The skirt of a simulator's moving body hangs far below the frame, and four stays, 400 a year, must hold it. In the cross-section, measured sideways from the cart's middle and up from the floor, each starts at a 25 mm square steel rail with its axis at 160 and 372.5 mm, and ends on a steel foot, 24 mm wide, centred at 223 mm with its top at 94 mm. It has to pass a fixed wall whose face is at 200 mm and whose top is at 290 mm, while the body travels 200 mm upward; the skirt's skin begins at 240 mm, a rib lies on top of the rail at 385 mm, and a kick brings 100 N sideways or 50 N lengthwise at the foot.

The path is a crank: out from the rail, then straight down between wall and skin. Bent bar would need a jig and two welds to get that right; a flat profile cut from 6 mm S235 has it built in.

The upright is 22 mm wide, from 212 to 234 mm, which leaves 12 mm to the fixed wall. A sideways kick of 100 N on a 236 mm lever gives 23.6 N m on 484 mm³, or 49 MPa. Lengthwise the plate is weak, with 132 mm³, but 50 N still makes only 89 MPa.

At the top the profile wraps round the rail's lower outer corner and touches its side and its underside. That locates the stay sideways and in height for welding and gives two weld lines at right angles. Along the rail nothing locates it, and on a 6 mm edge it can lean: a stop and a square must hold it until it is tacked. It stops at 382 mm, 3 mm short of the rib. The inner edge slopes up to the rail, so the section is deepest where the moment is greatest.

The part in OpenSCAD (millimetres):

```openscad
// Skirt stay. Welded round a corner of the rail, it reaches down outside the fixed wall and holds the skirt.
//
// Drawn flat: x runs sideways from the cart's middle, y up from the floor, z through the plate's thickness.

$fn = 96;

RIB_T = 10;
SKIRT_RIB_Z = 80;
SKIRT_RIB_GAP = 12;
BASE_X = 200;
LUG_T = 4;
TUBE = 25;
TUBE_R = 3;
FRAME_X = 160;
FRAME_LEVELS = [372.5, 632.5];
STAY_W = 22;
STAY_T = 6;
STAY_X = BASE_X + SKIRT_RIB_GAP + STAY_W / 2;
RIB_Z = [for (z = FRAME_LEVELS) z + TUBE / 2];

function xy(c) = [c[0], c[1]];
function unit(v) = v / norm(v);

// Points of the arc that rounds corner p, between its neighbours a and b.
function arc(a, p, b, radius) =
    let (
        u = unit(a - p),
        v = unit(b - p),
        half = acos(u * v) / 2,
        centre = p + unit(u + v) * radius / sin(half),
        start = p + u * radius / tan(half) - centre,
        from = atan2(start[1], start[0]),
        sweep = sign(u[1] * v[0] - u[0] * v[1]) * (180 - 2 * half),
        steps = ceil($fn * abs(sweep) / 360)
    )
    [for (i = [0 : steps])
        centre + radius * [cos(from + sweep * i / steps), sin(from + sweep * i / steps)]];

// A profile through corners [x, y] or [x, y, radius].
module outline(corners) {
    n = len(corners);
    polygon([
        for (i = [0 : n - 1])
            let (c = corners[i])
            each len(c) > 2
                ? arc(xy(corners[(i + n - 1) % n]), xy(c), xy(corners[(i + 1) % n]), c[2])
                : [c]
    ]);
}

FRAME_INSIDE = FRAME_X - TUBE / 2;

inner = STAY_X - STAY_W / 2;
outer = STAY_X + STAY_W / 2;
foot = SKIRT_RIB_Z + RIB_T + LUG_T;
side = FRAME_X + TUBE / 2;
under = FRAME_LEVELS[0] - TUBE / 2;
top = RIB_Z[0] - TUBE_R;
heel = FRAME_INSIDE + TUBE_R;

module stay() {
    linear_extrude(height = STAY_T)
        outline([
            [inner, foot],
            [outer, foot],
            [outer, under - 30, 40],
            [inner, top, 8],
            [side, top],
            [side, under],
            [heel, under],
            [heel, under - 12, 6],
            [inner, under - 50, 20]
        ]);
}

stay();
```
